Control wires in a substation's 400 V cabinet are tied by hand to two horizontal bars that cross the panel between upright posts; with 300 substations a year, that is 600 bars. The posts are flat steel, 12 mm wide and 3 mm thick, with their centre lines 772 mm apart and a 3.4 mm hole for an M3 screw that comes from behind. Current transformers behind the upper bar are fitted from the front before the wiring is laid, and each bar should be allowed 10 N of wire.

An upper bar welded across the posts would block the way of the current transformers, so the bar is a separate piece that is screwed on afterwards.

It is flat steel, 12 × 3 mm, set with its 12 mm side upright. With 10 N in the middle of the span it sags 10 × 772³/(48 × 210,000 × 432) = 1.1 mm. The slim section is easy to pass a cable tie round at any point, so no slots or notches are needed.

The length is 784 mm, which brings the ends flush with the outer edges of the posts. Each end has a hole tapped M3, 6 mm from the end. The 3 mm thickness gives six turns of thread, so no loose nut has to be held among the wires.

The bar is sawn from stock, drilled and tapped in a jig, and painted against rust.

CAD program (FreeCAD, mm):

```python
"""Lacing bar."""

import FreeCAD as App
import Part
from FreeCAD import Vector

DECK_W = 760
LACING_W, LACING_T = 12, 3
LACING_X = (DECK_W + LACING_W) / 2


def about(width, middle=0):
    return middle - width / 2, middle + width / 2


def holes(d, points, reach=15):
    """Round holes that run this far to both sides of each point."""
    return [Part.makeCylinder(d / 2, 2 * reach, Vector(x, y, -reach)) for x, y in points]


def flat_bar(xs, drilled, w, t):
    """drilled: (diameter, places along the bar)."""
    part = Part.makeBox(xs[1] - xs[0], w, t, Vector(xs[0], -w / 2, 0))
    for d, places in drilled:
        part = part.cut(holes(d, [(x, 0) for x in places]))
    return part


length = DECK_W + 2 * LACING_W
drilled = [(3, about(2 * LACING_X, DECK_W / 2 + LACING_W))]

result = flat_bar((0, length), drilled, LACING_W, LACING_T)
Part.show(result)
```
